A press ram slides on two 30 mm rods. Each rod needs a housing that holds its bearings in the head plate. Datum: the rod's axis, with the plate's top face as z 0, in mm.

- Head plate: 15 thick, bored 50. M10 threads at y ±39.
- Bearings: two bushes, 38 outside and 40 long, pressed in as far apart as is practical. Outside each goes a wiper seal, 38 outside and 5 deep.
- A side plate stands at x -34. Above the plate there is room up to z 120, and below it down to z -25.
- Side load: the press force of 4.7 kN may act 50 off centre, and two housings share that moment.
- Monthly greasing through an M6 nipple, reached from +x.
- 400 a year.

Off-centre force gives each housing 4700 x 0.05 / 2 = 118 N·m. The bushes' middles are 75 mm apart, so each takes about 1.6 kN, or 1.3 N/mm² on the rod, which is light for bronze.

The shape is a 50 mm tube, 125 mm long, with a flange. Cut from solid, most of the block would become chips, so I cast it in iron round a core and machine the fits. The flange is 58 x 104 x 12 mm: narrow toward the side plate, where 5 mm stays free, and long toward the screws. Its sides have 1.5 degrees of draft.

The tube reaches from z -19 to 106, and the plate's bore centres it. Each end is bored 38 mm for 45 mm, for bush and seal. Between them the bore stays at 34 mm, which gives the bushes a shoulder and leaves a 35 mm long grease chamber. The nipple's hole enters at its middle.

The part in CadQuery (millimetres):

```python
"""Bush housing. An iron casting whose flange seats on the head plate at z = 0; grease lies between the two bush seats."""

import cadquery as cq

CLEAR = {3: 3.4, 4: 4.5, 5: 5.5, 6: 6.6, 8: 9, 10: 11, 12: 13.5}
HEAD_T = 15
HOUSING_D, HOUSING_L, HOUSING_FLANGE, HOUSING_SCREW_Y, GREASE_BORE = 50, 125, (58, 104, 12), 39, 34
BUSH_D = 38
BUSH_L = 40
SCRAPER_H = 5
HOUSING_LOW = -HEAD_T - 4
NIPPLE_Z = HOUSING_LOW + HOUSING_L / 2


def boss(d, start, end, at=((0, 0),), on="XY"):
    return cq.Workplane(on).workplane(offset=start).pushPoints(at).circle(d / 2).extrude(end - start)


def housing_flange(start, end):
    """Cast with draft from its underside."""
    outline = cq.Sketch().rect(*HOUSING_FLANGE[:2]).vertices().fillet(20)
    return cq.Workplane("XY").workplane(offset=start).placeSketch(outline).extrude(end - start, taper=1.5)


low, top, seat = HOUSING_LOW, HOUSING_LOW + HOUSING_L, SCRAPER_H + BUSH_L
screws = [(0, -HOUSING_SCREW_Y), (0, HOUSING_SCREW_Y)]

result = (
    boss(HOUSING_D - 0.04, low, top)
    .union(housing_flange(0, HOUSING_FLANGE[2]))
    .cut(boss(GREASE_BORE, low, top))
    .cut(boss(BUSH_D, low, low + seat))
    .cut(boss(BUSH_D, top - seat, top))
    .faces("<Z or >Z")
    .edges()
    .chamfer(1)
    .cut(boss(CLEAR[10], 0, HOUSING_FLANGE[2], screws))
    .cut(boss(6, 0, HOUSING_D, [(0, NIPPLE_Z)], "YZ"))
)
```
